Fifty robots a year need a drawer for a 13 kg battery, 270 wide, 210 long and 155 high with its edges rounded to 4 mm, that is pulled out forwards (-y) for service. From the middle of the battery's footprint, with z 0 at the drawer's underside, it slides on two flat bars 12.7 wide and 266 long at x ±100, and one M6 screw at y -123 locks it to each. Fixed guides, 250 mm long, stand at x ±158.5 with lips reaching in to ±139.5, their undersides at z 26 and a 3 mm inside radius where they are bent; a 4 mm sprung pin, in a body that ends at z 25.5, comes down through one lip at (148, -115) to z 20.5 and must stop the drawer after about 200 mm. A strap over the battery takes M5 screws at (±16, ±123).

Pulled out 200 mm, the battery's middle hangs 67 mm beyond the ends of the bars while 66 mm of tray is still over them. With tray and strap some 15 kg hangs there, so the tray's tail lifts with about 147 × 67 / 66 = 149 N. Something must run under the guides' lips, so I bend the sheet into a channel with outward flanges.

It is 1.9 mm S235, laser-cut with four bends. The sides stand 0.6 mm off the battery. The flanges end at x ±156.5 with their tops at z 25, which leaves 2 mm to the guides' flat faces sideways, 1 mm upwards, and 0.5 mm under the pin's body. The guides' bends set this width. On flanges 1 mm longer, the top edge lies √(2² + 2²) = 2.83 mm from the centre of the 3 mm radius, so only 0.17 mm is free, less than bent sheet holds, and the drawer can jam. At x ±156.5 it lies √(1² + 2²) = 2.24 mm from the centre, and 0.76 mm is free.

A slot 7 mm wide in one flange lets the pin ride along, and its end is the stop. The flanges' rear corners are cut back 6 mm over 20 so the drawer finds its guides when it is put back.

The floor is 266 mm long, enough for the strap's feet beyond the battery. It has 6.4 mm holes for M5 clinch nuts and 7.5 mm holes for the locking screws.

The model, in build123d:

```python
"""Battery tray."""

import math
from build123d import *

Z = Vector(0, 0, 1)
CUT = Mode.SUBTRACT
T19 = 1.9
SIDES = (-1, 1)


def grid(us, vs):
    return [(u, v) for u in us for v in vs]


BATTERY = (270, 210, 155)
RUNNER_X = 100
DRAWER_HALF = 133
DRAWER_SCREW = -123
STRAP_SCREWS = grid((-16, 16), (-123, 123))
TRAY_HALF, TRAY_H, PULL_OUT, PLUNGER, PLUNGER_PIN = 156.5, 25, 200, (148, -115), 4  # the half width keeps the flanges' edges clear of the guides' bends


def outline(points, r=0):
    """A face through the corners (u, v) or (u, v, radius)."""
    corners, edges = [], []
    for k, p in enumerate(points):
        here, radius = Vector(p[:2]), p[2] if len(p) > 2 else r
        a, b = ((Vector(q[:2]) - here).normalized() for q in (points[k - 1], points[(k + 1) % len(points)]))
        if radius:
            half = math.acos(a.dot(b)) / 2
            corners.append([here + a * radius / math.tan(half), here + (a + b).normalized() * (radius / math.sin(half) - radius), here + b * radius / math.tan(half)])
        else:
            corners.append([here])
    for before, corner in zip(corners[-1:] + corners, corners):
        if (corner[0] - before[-1]).length > 1e-6:
            edges.append(Edge.make_line(before[-1], corner[0]))
        if len(corner) == 3:
            edges.append(Edge.make_three_point_arc(*corner))
    return Face(Wire(edges))


def wrap(circles):
    """Where a taut band meets and leaves each of the circles (u, v, r), taken anticlockwise: two angles each."""
    leave = [math.atan2(b[1] - a[1], b[0] - a[0]) - math.acos((a[2] - b[2]) / math.dist(a[:2], b[:2])) for a, b in zip(circles, circles[1:] + circles[:1])]
    return [(leave[k - 1], leave[k - 1] + (leave[k] - leave[k - 1]) % math.tau) for k in range(len(circles))]


def rim(circle, angle):
    return Vector(circle[0] + circle[2] * math.cos(angle), circle[1] + circle[2] * math.sin(angle))


def band(circles):
    """The face inside a taut band round the circles."""
    arcs = [[rim(c, a), rim(c, (a + b) / 2), rim(c, b)] for c, (a, b) in zip(circles, wrap(circles))]
    return Face(Wire([e for k, arc in enumerate(arcs) for e in (Edge.make_line(arcs[k - 1][2], arc[0]), Edge.make_three_point_arc(*arc))]))


def slot(a, b, width):
    return band([(*a, width / 2), (*b, width / 2)])


def strip(path, t, r):
    """The section of a bent sheet: one face follows the path, the metal lies to its left, r is the inside radius."""
    points = [Vector(p) for p in path]
    ways = [(b - a).normalized() for a, b in zip(points, points[1:])]
    near, far = [], []
    for p, a, b in zip(points, ways[:1] + ways, ways + ways[-1:]):
        turn, q = a.cross(b).Z, p + Z.cross(a + b) * t / (1 + a.dot(b))
        radii = (0, 0) if abs(turn) < 1e-6 else (r + t, r) if turn > 0 else (r, r + t)
        near.append((p.X, p.Y, radii[0]))
        far.append((q.X, q.Y, radii[1]))
    return outline(near + far[::-1])


def pad(faces, start, end, plane=Plane.XY, mode=Mode.ADD):
    """Extrudes sketches on the plane, from start to end along its normal."""
    faces = faces if isinstance(faces, list) else [faces]
    extrude([plane.offset(start).location * f for f in faces], end - start, dir=plane.z_dir, mode=mode)


def along_y(faces, y0, y1, mode=Mode.ADD):
    pad(faces, -y1, -y0, Plane.XZ, mode)


def pins(d, start, end, spots=((0, 0),), plane=Plane.XY, mode=Mode.ADD):
    pad([Pos(*p) * Face(Wire.make_circle(d / 2)) for p in spots], start, end, plane, mode)


def holes(d, start, end, spots=((0, 0),), plane=Plane.XY):
    pins(d, start, end, spots, plane, CUT)


w, h, (x, y) = BATTERY[0] / 2 + 0.6 + T19, TRAY_H - T19, PLUNGER
with BuildPart() as part:
    along_y(strip([(-TRAY_HALF, h), (-w, h), (-w, 0), (w, 0), (w, h), (TRAY_HALF, h)], T19, 2), -DRAWER_HALF, DRAWER_HALF)
    pad([outline([(s * TRAY_HALF, DRAWER_HALF - 20), (s * TRAY_HALF, DRAWER_HALF), (s * (TRAY_HALF - 6), DRAWER_HALF)]) for s in SIDES], h, TRAY_H, mode=CUT)  # lead-in
    pad(slot((x, y - 2), (x, y + PULL_OUT), PLUNGER_PIN + 3), h, TRAY_H, mode=CUT)  # its end meets the plunger when the drawer is out
    holes(6.4, 0, T19, STRAP_SCREWS)
    holes(7.5, 0, T19, grid((-RUNNER_X, RUNNER_X), (DRAWER_SCREW,)))

result = part.part
```
